The last gear in each pad drive of a window cleaning robot sits on the pad's shaft. Heights are measured from the upper face of a collar on that shaft.

- Shaft: above the collar (10.4 mm across) it is knurled, 9 mm across, up to a bearing at 13.7 mm.
- Pinion: sintered steel, 13 teeth, module 0.8, pressure angle 20°, profile shift +0.3. All the backlash comes off its teeth, which are 0.16 mm thinner at the pitch circle. Its teeth reach from -4.9 to +6.1 mm, at a centre distance of 25.2 mm. Ratio 50:13.
- Below, a fixed bearing seat 20.6 mm across rises to -1 mm.
- Another wheel turns above, from +6.1 mm upward. It comes as near as 12 mm to the shaft's axis.
- The pocket is 42.4 mm across, with its floor at -5.5 mm.
- Torque 0.85 N m in steady work, 1.5 N m at peak, both ways, at up to 70 rpm, greased.
- 200,000 a year.

Height is short, so the wheel is dished: its toothed rim hangs down around the bearing seat. The teeth lie from -3 to +5 mm, and a recess 33 mm across clears the 20.6 mm seat.

It has 50 teeth of module 0.8. Their profile shift of -0.3 balances the pinion's, so the centre distance stays at 0.8 x 63 / 2 = 25.2 mm. At peak the teeth carry 1.5 / 0.02 = 75 N over a width of 8 mm.

The material is acetal, injection moulded from a pin gate on the hub's end, away from the teeth. A 2.4 mm web with 0.8 mm fillets joins rim and hub.

The peak torque means 1.5 / 0.0045 = 333 N at the shaft's surface. The bore therefore grips the knurl over almost 10 mm, 0.1 mm tight. It is sized after moulding, held by the teeth. The hub above the web is only 14 mm across and passes beside the upper wheel.

CAD program (CadQuery, mm):

```python
"""Disc wheel. The upper face of the shaft's collar is at z = 27.5."""

import math
import cadquery as cq

DRAFT = 0.7  # degrees, on the hub
LEAD_IN = 0.4
MODULE = 0.8
PRESSURE_ANGLE = 20
SPUR_TEETH = 50
SHIFT = 0.3
WHEEL_HUB_D = 14
WEB_T = 2.4
SPUR_Z, SPUR_W, SPUR_RIM_D, SPUR_HUB_Z, SPUR_HUB_L = 24.5, 8, 33, 27.5, 10
SPUR_BORE = 8.9


def peg(d, z0, z1, angle=DRAFT):
    """A boss or a cored hole, d across at z0, narrowing toward z1."""
    high = abs(z1 - z0)
    return cq.Solid.makeCone(
        d / 2,
        d / 2 - high * math.tan(math.radians(angle)),
        high,
        cq.Vector(0, 0, z0),
        cq.Vector(0, 0, z1 - z0),
    )


def polar(r, degrees):
    return (r * math.cos(math.radians(degrees)), r * math.sin(math.radians(degrees)))


def gear_outline(plane, teeth, pitch_d, shift=0):
    """Involute teeth with round roots, one of them on +x."""
    pitch_r, angle, step = pitch_d / 2, math.radians(PRESSURE_ANGLE), 360 / teeth
    base_r = pitch_r * math.cos(angle)
    root_r = pitch_r + (shift - 1.25) * MODULE
    tip_r = pitch_r + (shift + 1) * MODULE
    thick = math.pi * pitch_r / teeth + 2 * shift * MODULE * math.tan(angle)

    def involute(a):
        return math.tan(a) - a

    def half(r):
        return math.degrees(thick / pitch_d + involute(angle) - involute(math.acos(base_r / r)))

    foot_r = max(base_r, root_r + 0.3 * MODULE)
    mid_r = (foot_r + tip_r) / 2
    outline = plane.moveTo(*polar(foot_r, -half(foot_r)))
    for middle in (k * step for k in range(teeth)):
        outline = (
            outline
            .threePointArc(polar(mid_r, middle - half(mid_r)), polar(tip_r, middle - half(tip_r)))
            .lineTo(*polar(tip_r, middle + half(tip_r)))
            .threePointArc(polar(mid_r, middle + half(mid_r)), polar(foot_r, middle + half(foot_r)))
            .threePointArc(polar(root_r, middle + step / 2), polar(foot_r, middle + step - half(foot_r)))
        )
    return outline.close()


web_top = SPUR_HUB_Z + WEB_T
wheel = (
    gear_outline(cq.Workplane("XY", origin=(0, 0, SPUR_Z)), SPUR_TEETH, MODULE * SPUR_TEETH, -SHIFT)
    .extrude(SPUR_W)
    .cut(peg(SPUR_RIM_D, SPUR_Z, SPUR_HUB_Z, 2))
    .cut(peg(SPUR_RIM_D, SPUR_Z + SPUR_W, web_top, 2))
    .union(peg(WHEEL_HUB_D, web_top, SPUR_HUB_Z + SPUR_HUB_L))
)
wheel = (
    wheel.edges("%CIRCLE")
    .filter(lambda e: SPUR_HUB_Z - 0.1 < e.Center().z < web_top + 0.1)
    .fillet(0.8)
)

# A plain hole with a lead-in at its mouth
bore = cq.Workplane("XY", origin=(0, 0, SPUR_HUB_Z)).circle(SPUR_BORE / 2).extrude(SPUR_HUB_L)
wheel = wheel.cut(bore).cut(peg(SPUR_BORE + 2 * LEAD_IN, SPUR_HUB_Z, SPUR_HUB_Z + LEAD_IN, 45))

result = wheel
```
